Where two powered stilts are joined, the coupling is bolted to a thin sheet wall, and spacers behind the wall have to pass its push and pull to the frame. From the frame's outer face the wall's inner face is 42 mm away, an M4 screw comes through the frame and reaches 10 mm into the spacer, and an M4 screw from the coupling reaches 8 mm into the other end on the same axis. The worst load is about 212 N along the axis, since the wall takes the vertical force in its own plane; 20 spacers are needed a year, for indoor use.

The gap sets the length of 42, and 212 N along the axis is small: even round the 4 mm thread a 10 mm bar sees only about 3 MPa. The diameter is there for the end faces. They clamp the 2 mm wall and stand square on the frame, and 10 mm leaves a flat ring 2.5 mm wide round each thread.

I turn it from 6061-T6 bar, tap one end, then face it to length and tap the other. Each thread is 12 deep, enough for either screw, and the drilled holes end well apart in the middle. Both ends are alike, so it can't be fitted the wrong way round. The edges have 0.5 mm chamfers, which keep burrs from holding the faces off their seats.

CAD program (build123d, mm):

```python
"""Coupling post. Origin in the end that stands on the carrier"""

from build123d import *

LEAD_IN = 0.5
PITCH = {3: 0.5, 4: 0.7, 5: 0.8, 6: 1.0, 10: 1.5}  # ISO metric coarse
BOX_W = 150
SKIRT_T = 2
WALL_Y = BOX_W / 2 - SKIRT_T
CARRIER_Y = 21
CARRIER_T = 10
CARRIER_OUT = CARRIER_Y + CARRIER_T
POST_D, POST_THREAD = 10, 12  # two posts tie each half of the coupling to the carrier behind its wall
FLIP = Rot(180, 0, 0)
POST_L = WALL_Y - CARRIER_OUT


def holes(places, d, depth, start=0):
    """Plain holes that begin start below each place."""
    with Locations(*[place * Pos(0, 0, -start - depth / 2) for place in places]):
        Cylinder(d / 2, depth, mode=Mode.SUBTRACT)


def tapped(places, d, depth, start=0):
    """Blind threads, drilled three pitches deeper than they are tapped."""
    holes(places, d, depth, start)
    holes(places, d - PITCH[d], depth + 3 * PITCH[d], start)


with BuildPart() as post:
    Cylinder(POST_D / 2, POST_L, align=(Align.CENTER, Align.CENTER, Align.MIN))
    chamfer(post.edges().filter_by(GeomType.CIRCLE), LEAD_IN)
    tapped([FLIP, Pos(0, 0, POST_L)], 4, POST_THREAD)

result = post.part
```
